Carries the force of a 12 mm air piston out to the customer's load. Datum: the shoulder that the piston is clamped against; the tip is forward.
- Behind: a piston in two parts, both bored 4.2 mm, from 0 to 4.5 mm; then an M4 thread in the rear part to 12.6 mm, blind. Clamped with 1,000 N
- Ahead: a 6 mm plain bush, and a lip seal with a free bore of 5.6 mm that is slid on over the tip
- Retracted, the body's front face is 23 mm ahead; extended, 12.8 mm
- Tip: M3 female thread, 8 mm deep, and a grip for a 5 mm spanner that lies outside the body when retracted
- 113 N of thrust, 500 N at the end stops, 10 N sideways at the tip
- Damp halls; 20,000 a year

The seal runs on this surface, so it is ground, and damp air calls for stainless. I take 303 because nearly all of the shape is turned and tapped. The running part is 5.97 mm across, which leaves 0.03 mm in the bush.

A seat of 4.18 mm, 4 mm long, reaches through the front piston part into the rear one and centres both. Behind it a 3 mm relief ends the M4 stud. This neck is the weakest section: 1,000 N on 7.07 mm² makes 141 MPa.

The tip is 27.5 mm ahead of the shoulder, so it stands out 4.5 mm when retracted. The spanner flats are 3 mm long and run out at 20 degrees, ending 4.3 mm from the tip. They lie just outside the body when retracted, and the slope lifts the seal's lips at assembly. A taper to 5.2 mm at the tip starts the seal. The flats leave 1 mm of wall round the M3 thread.

The part in build123d (millimetres):

```python
"""Piston rod."""

import math
from build123d import *

LENGTH = 48
DRILL_POINT = 140
REAR_STOP = 8.4  # from the body's rear end to the stop inside it, which the piston's 4 mm buffer meets
MAGNET_T = 3
HUB_L = MAGNET_T + 0.2
PISTON_BORE = 4.2
WEB_T = 2.6
LAND_T, DISC_T = 1, 4  # the rear piston part, before and behind the piston's own seal
SEAL_GROOVE_W = 1.8
DISC_FACE = HUB_L + LAND_T + SEAL_GROOVE_W + DISC_T
STUD_THREAD = 4
BUFFER_T = 4
ROD_SIZE, ROD_OUT = 6, 4.5  # retracted
ROD_D = ROD_SIZE - 0.03
ROD_LEAD_L, ROD_TIP_D = 0.7, 5.2  # lead-in for the rod seal
FLATS_AF, FLATS_L, FLATS_RAMP = 5, 3, 20  # for a 5 mm spanner; they run out at 20 degrees, which lifts the seal's lips
ROD_THREAD, ROD_CORE, ROD_TAPPED, ROD_DRILLED, ROD_SINK = 3, 2.5, 8, 10, 3.6  # M3 female
SEAT_D, SEAT_L = PISTON_BORE - 0.02, WEB_T + 1.4  # centres both piston halves
RELIEF_D, RELIEF_L, RELIEF_R = 3, 1.5, 0.4  # with 45 degree flanks
STUD_L, STUD_BREAK = 6, 0.5
STUD_END = SEAT_L + RELIEF_L + STUD_L
PISTON_Y = REAR_STOP + BUFFER_T + DISC_FACE
SHOULDER_Y = PISTON_Y + WEB_T
ROD_L = LENGTH + ROD_OUT - SHOULDER_Y
UP, DOWN = (Align.CENTER, Align.CENTER, Align.MIN), (Align.CENTER, Align.CENTER, Align.MAX)


def half_section(*points):
    """Half section through (diameter, z) points, to be revolved about Z."""
    with BuildSketch(Plane.XZ, mode=Mode.PRIVATE) as section:
        with BuildLine():
            Polyline(*[(d / 2, z) for d, z in points], close=True)
        make_face()
    return section.sketch


def point_length(d, angle=DRILL_POINT):
    """From a drill's tip to its full diameter."""
    return d / 2 / math.tan(math.radians(angle / 2))


def drilled(d, depth, angle=DRILL_POINT):
    """Section of a blind hole that runs down from z = 0 and ends in the drill's point."""
    return half_section((0, 0), (d, 0), (d, -depth), (0, -depth - point_length(d, angle)))


def rim(part, d, z):
    """The circular edge of this diameter at this height."""
    return [e for e in part.edges().filter_by(GeomType.CIRCLE) if math.isclose(2 * e.radius, d) and math.isclose(e.arc_center.Z, z, abs_tol=1e-6)]


thread_at, flat_end = -SEAT_L - RELIEF_L, ROD_L - FLATS_L
ramp = (ROD_SIZE - FLATS_AF) / 2 / math.tan(math.radians(FLATS_RAMP))
with BuildPart() as rod:
    Cylinder(ROD_D / 2, ROD_L - ROD_LEAD_L, align=UP)
    Cylinder(SEAT_D / 2, SEAT_L, align=DOWN)
    root = (-SEAT_L - (SEAT_D - RELIEF_D) / 2, thread_at + (STUD_THREAD - RELIEF_D) / 2)
    revolve(half_section((0, -SEAT_L), (SEAT_D, -SEAT_L), *[(RELIEF_D, z) for z in root], (STUD_THREAD, thread_at), (0, thread_at)), Axis.Z)
    fillet([e for z in root for e in rim(rod, RELIEF_D, z)], RELIEF_R)
    with Locations((0, 0, thread_at)):
        Cylinder(STUD_THREAD / 2, STUD_L, align=DOWN)
    chamfer(rim(rod, STUD_THREAD, -STUD_END), STUD_BREAK)
    with Locations((0, 0, ROD_L)):
        Cone(ROD_D / 2, ROD_TIP_D / 2, ROD_LEAD_L, align=DOWN)
        CounterSinkHole(ROD_THREAD / 2, ROD_SINK / 2, ROD_TAPPED, 90)
    revolve(Pos(Z=ROD_L) * drilled(ROD_CORE, ROD_DRILLED), Axis.Z, mode=Mode.SUBTRACT)
    with BuildSketch(Plane.XZ):
        Polygon((FLATS_AF / 2, ROD_L), (FLATS_AF / 2, flat_end), (ROD_SIZE / 2, flat_end - ramp), (ROD_SIZE / 2, ROD_L), align=None)
        mirror(about=Plane.YZ)
    extrude(amount=ROD_SIZE / 2, both=True, mode=Mode.SUBTRACT)

result = rod.part
```
